Hold down a 2.2 kg battery on a flat tray under a rollator. The battery lies on its side, 151 mm long, 94 mm wide and 65 mm high, its edges rounded to 3 mm. From its middle, the tray has two holes for M5 screws on the long axis, at ±95 mm. The terminals stick out of one long side, 62 mm from the middle.

Tray and battery are lifted as one into the subframe, between two cross tubes whose faces lie 81.5 mm either side of the middle; the tubes' undersides are 40 mm above the tray. The battery must not shift along, across or upward when the rollator bumps off a kerb or falls over: count on five times its weight. Damp, no direct rain. Five a year.

Five times the weight is about 110 N. A single strip over the battery's length can stop it in all directions if it also grips the sides.

It is laser cut from 2 mm 5052-H32 and folded into a hat 25 mm wide. The legs stand 0.25 mm off the battery's ends and stop it lengthwise. They leave 3.75 mm to each cross tube as the tray goes up. The feet turn outward, with 5.5 mm holes at ±95 mm.

Two lips fold down about 18 mm over the long sides and stop it crosswise. They sit at mid-length, far from the terminals.

Pushed upward, the top bends with at most 110 × 151 / 8 = 2.1 Nm, about 125 MPa, which this alloy takes. The inside bend radius equals the thickness.

The part in CadQuery (millimetres):

```python
"""Battery strap. A hat over the battery's length, with two lips over its sides."""

import cadquery as cq

SIDES = (-1, 1)  # the strap's two ends
CLEAR_M5 = 5.5
BATTERY = (65, 151, 94)
STRAP_WIDTH, STRAP_THICK, STRAP_FOOT, STRAP_LIP, STRAP_PLAY, STRAP_BOLT = 25, 2, 28, 18, 0.25, 95

wall, lip = ((size + STRAP_THICK) / 2 + STRAP_PLAY for size in BATTERY[1:])
top, foot = BATTERY[0] + STRAP_THICK / 2, STRAP_THICK / 2
skin = STRAP_THICK / 2  # from the middle of the sheet to its faces

# The hat, with its feet
outer = [(wall + STRAP_FOOT, foot + skin), (wall + skin, foot + skin), (wall + skin, top + skin)]
inner = [(wall - skin, top - skin), (wall - skin, foot - skin), (wall + STRAP_FOOT, foot - skin)]
hat = (
    cq.Workplane("YZ")
    .workplane(offset=-STRAP_WIDTH / 2)
    .polyline(outer + [(-y, z) for y, z in outer[::-1]] + [(-y, z) for y, z in inner[::-1]] + inner)
    .close()
    .extrude(STRAP_WIDTH)
)
# inside of the bends, then outside
hat = (
    hat.edges("|X")
    .filter(lambda e: abs(e.Center().y) < wall + STRAP_FOOT / 2 and foot < e.Center().z < top)
    .fillet(STRAP_THICK)
)
hat = (
    hat.edges("|X")
    .filter(lambda e: abs(e.Center().y) < wall + STRAP_FOOT / 2 and not foot < e.Center().z < top)
    .fillet(2 * STRAP_THICK)
)

# The lips
outer = [(lip + skin, top - STRAP_LIP), (lip + skin, top + skin)]
inner = [(lip - skin, top - skin), (lip - skin, top - STRAP_LIP)]
lips = (
    cq.Workplane("XZ")
    .workplane(offset=-STRAP_WIDTH / 2)
    .polyline(outer + [(-x, z) for x, z in outer[::-1]] + [(-x, z) for x, z in inner[::-1]] + inner)
    .close()
    .extrude(STRAP_WIDTH)
)
lips = (
    lips.edges("|Y")
    .filter(lambda e: top - STRAP_LIP / 2 < e.Center().z < top)
    .fillet(STRAP_THICK)
)
lips = lips.edges("|Y and >Z").fillet(2 * STRAP_THICK)

bolts = (
    cq.Workplane("XY")
    .pushPoints([(0, s * STRAP_BOLT) for s in SIDES])
    .circle(CLEAR_M5 / 2)
    .extrude(STRAP_THICK)
)

result = hat.union(lips).cut(bolts)
```
